A router sled gathers its chips in a shallow basin round the cutter. This piece roofs the rear part of the basin, and the user looks through it to see whether chips are clearing. Datum: cutter axis, +y to the rear, heights from the deck.

- Basin, 8 mm deep: circles of R77 at (0, −80) and R40 at (0, −10), joined by tangents.
- A separate hood roofs everything ahead of y = −84.
- A round motor well, 60 mm across, rises through the deck at (0, −98).
- The collet nut, 20 mm across corners, dips through this piece. The opening in the floor below is 35 mm.
- M3 nuts lie trapped in the deck at (±69, 3) and (±24, 41), and at (±29, −79) in two bosses that rise from the basin's floor to deck height, 9.2 mm across on top.
- Ribs stand on the deck from x = ±79 outward and along y = 71.
- The router comes down to 11 mm above the deck.
- 3,000 a year.

The piece must be flat, clear and stiff enough to span the basin, and it carries no load but suction. Acrylic sheet 3 mm thick does that. Laser cutting needs no mould, which suits a plain outline at 3,000 a year.

The outline is 156 mm wide, just over the basin's 154, and stays inside the ribs at ±79. Behind y = 14 it tapers to 60 mm wide at y = 50, because the basin narrows there and only the two rear bolts need covering. The front edge is straight at y = −84, where the hood takes over.

A cut-out of R30.4 clears the motor well by at least 0.4 mm. The cutter hole is 35 mm, the same as in the floor, so the collet nut passes with about 7.5 mm all round. The six bolt holes are 3.8 mm for M3. That play keeps a bolt from pressing on the hole's edge, where acrylic cracks. The outer corners are rounded by 2 mm.

CAD program (FreeCAD, mm):

```python
"""Dust cover."""

import FreeCAD as App
import Part
from FreeCAD import Vector

CUTTER_HOLE = 35
WELL_D = 60
DUST_T, DUST_HALF_W, DUST_FRONT, DUST_SHOULDER, DUST_BACK = 3, 78, -84, 14, (30, 50)
DUST_BOLTS, DUST_HOLE = [(29, -79), (69, 3), (24, 41)], 3.8
POST_R = 98


def across_x(spots):
    return [(side * x, y) for x, y in spots for side in (1, -1)]


def across_y(spots):
    return [(x, side * y) for x, y in spots for side in (1, -1)]


SCREWS_AT = across_y([(0, POST_R)])


def plate(corners, thickness, radius):
    points = [Vector(x, y, 0) for x, y in corners]
    face = Part.Face(Part.makePolygon(points + points[:1]))
    solid = face.extrude(Vector(0, 0, thickness))
    uprights = [e for e in solid.Edges if e.BoundBox.ZLength > thickness / 2]
    return solid.makeFillet(radius, uprights)


def hole(x, y, radius):
    return Part.makeCylinder(radius, DUST_T + 2, Vector(x, y, -1))


half = [(DUST_HALF_W, DUST_FRONT), (DUST_HALF_W, DUST_SHOULDER), DUST_BACK]
cover = plate(half + [(-x, y) for x, y in half[::-1]], DUST_T, 2)

holes = [hole(*SCREWS_AT[1], WELL_D / 2 + 0.4), hole(0, 0, CUTTER_HOLE / 2)]
holes += [hole(x, y, DUST_HOLE / 2) for x, y in across_x(DUST_BOLTS)]
cover = cover.cut(holes)

result = cover
Part.show(result)
```
